Under a robot's top cap, which slopes 7.1 degrees down to the front, a carrier must hold a 228 × 143 × 3.5 mm touch display, a computer below it and the cap itself, against a 100 N push. From the point of the cap's top face right above the middle of the drive axle, and along its slope, the frame's side plates stand 152 mm to each side with M4 screws 95 and 58 mm back and 39 mm down, and two bosses of the door frame, with upright end faces and 3.5 mm tapping screws, lie 52 mm to each side, 107 mm ahead and 49 mm down; the display is centred 17 mm back and its lead leaves 25 mm ahead. The cap's studs snap into grommets made for 12 mm holes in 3 mm sheet, 90 mm to each side and 98 mm back and 62 mm to each side and 69 mm ahead, the computer has M3 feet on 130 × 70 mm centred 62 mm back, and 2,400 sets are built a year.

The grommets ask for 3 mm sheet, so the tray is 3 mm steel, laser cut, bent and zinc plated. It lies parallel to the cap's top, 14 mm below it, which leaves room for the display on 5 mm foam tape.

Two side flanges, 34 mm deep, fold down against the side plates and take pressed-in M4 nuts. Two tongues at the front are bent 82.9 degrees instead of 90. That takes out the tray's slope, so they lie flat on the bosses' upright faces and tie the door frame to the tray.

The computer hangs underneath on M3 threads cut in the sheet. An opening of 92 × 72 mm lets the display's lead down to it.

The part in CadQuery (millimetres):

```python
"""Screen tray. The origin lies on the floor under the middle of the drive axle, 905 mm below the brief's datum; y points to the front and z straight up."""

from math import atan2, cos, degrees, radians, sin
import cadquery as cq

SIDES = (-1, 1)  # left, right
CLEAR = {3: 3.4, 4: 4.5, 5: 5.5, 6: 6.6, 8: 9, 10: 11}  # ISO 273 medium
CLINCH_D = 5.4  # hole for a self-clinching nut M4
TOP = cq.Plane((0, 0, 905), (1, 0, 0), (0, 0.125, 1))
CAP_STUDS = [(s * x, y) for s in SIDES for x, y in ((90, -98), (62, 69))]
STUD_GROMMET = (12, 8)
TRAY_DROP = 14  # screen tray under the top face
FRAME_BOSSES = [(s * 52, 843) for s in SIDES]
SHEET = 3
UPRIGHT_X = 152
TRAY_FRONT = 100
FOLD_X = UPRIGHT_X - 2 * SHEET
HEAD_PC_Y = -62
HEAD_PC_SCREWS = (130, 70)


def symmetric(half):
    return [*half, *[(-x, y) for x, y in half[::-1]]]


def flange(plane, at, out, width, height, t=SHEET, angle=90):
    """A downward flange on a sheet that lies on the plane. Its bend, of inside radius t, starts at `at` and runs toward `out`."""
    way = plane.xDir * out[0] + plane.yDir * out[1]
    section = cq.Plane(plane.toWorldCoords((*at, t)), way, way.cross(plane.zDir * -1))

    def turn(r, a, run=0):
        a = radians(a)
        return (r * sin(a) + run * cos(a), 2 * t - r * cos(a) + run * sin(a))

    return (
        cq.Workplane(section)
        .moveTo(0, 0)
        .lineTo(0, t)
        .threePointArc(turn(t, angle / 2), turn(t, angle))
        .lineTo(*turn(t, angle, height - 2 * t))
        .lineTo(*turn(2 * t, angle, height - 2 * t))
        .lineTo(*turn(2 * t, angle))
        .threePointArc(turn(2 * t, angle / 2), (0, 0))
        .close()
        .extrude(width / 2, both=True)
    )


# y and z of the screws that hold the tray between the uprights
cross_screws = [TOP.toWorldCoords((0, y, -TRAY_DROP - 25)).toTuple()[1:] for y in (-95, -58)]

under = cq.Plane(TOP.toWorldCoords((0, 0, -TRAY_DROP - SHEET)), TOP.xDir, TOP.zDir)
lean = degrees(atan2(TOP.zDir.y, TOP.zDir.z))
front = (TRAY_FRONT - 2 * SHEET - under.toWorldCoords((0, 0, -SHEET)).y) / TOP.yDir.y

tray = (
    cq.Workplane(under)
    .polyline(symmetric([(FOLD_X, -110), (FOLD_X, -44), (118, -30), (108, 60), (66, front), (38, front), (30, 82)]))
    .close()
    .pushPoints(CAP_STUDS)
    .circle(STUD_GROMMET[0] / 2)
    .center(0, HEAD_PC_Y)
    .rarray(*HEAD_PC_SCREWS, 2, 2)
    .circle(3 / 2)
    .extrude(SHEET)
)
opening = cq.Sketch().rect(92, 72).vertices().fillet(12)
tray = tray.cut(
    cq.Workplane(under).placeSketch(opening.moved(cq.Location((0, 33, 0)))).extrude(SHEET)
)

for s in SIDES:
    tray = tray.union(flange(under, (s * FOLD_X, -77), (s, 0), 66, 34))
for x, _ in FRAME_BOSSES:
    tray = tray.union(flange(under, (x, front), (0, 1), 28, 42, angle=90 - lean))

tray = tray.cut(
    cq.Workplane("YZ").pushPoints(cross_screws).circle(CLINCH_D / 2).extrude(UPRIGHT_X + 5, both=True)
)
tray = tray.cut(
    cq.Workplane("XZ", origin=(0, TRAY_FRONT + 5, 0)).pushPoints(FRAME_BOSSES).circle(CLEAR[4] / 2).extrude(10)
)

result = tray
```
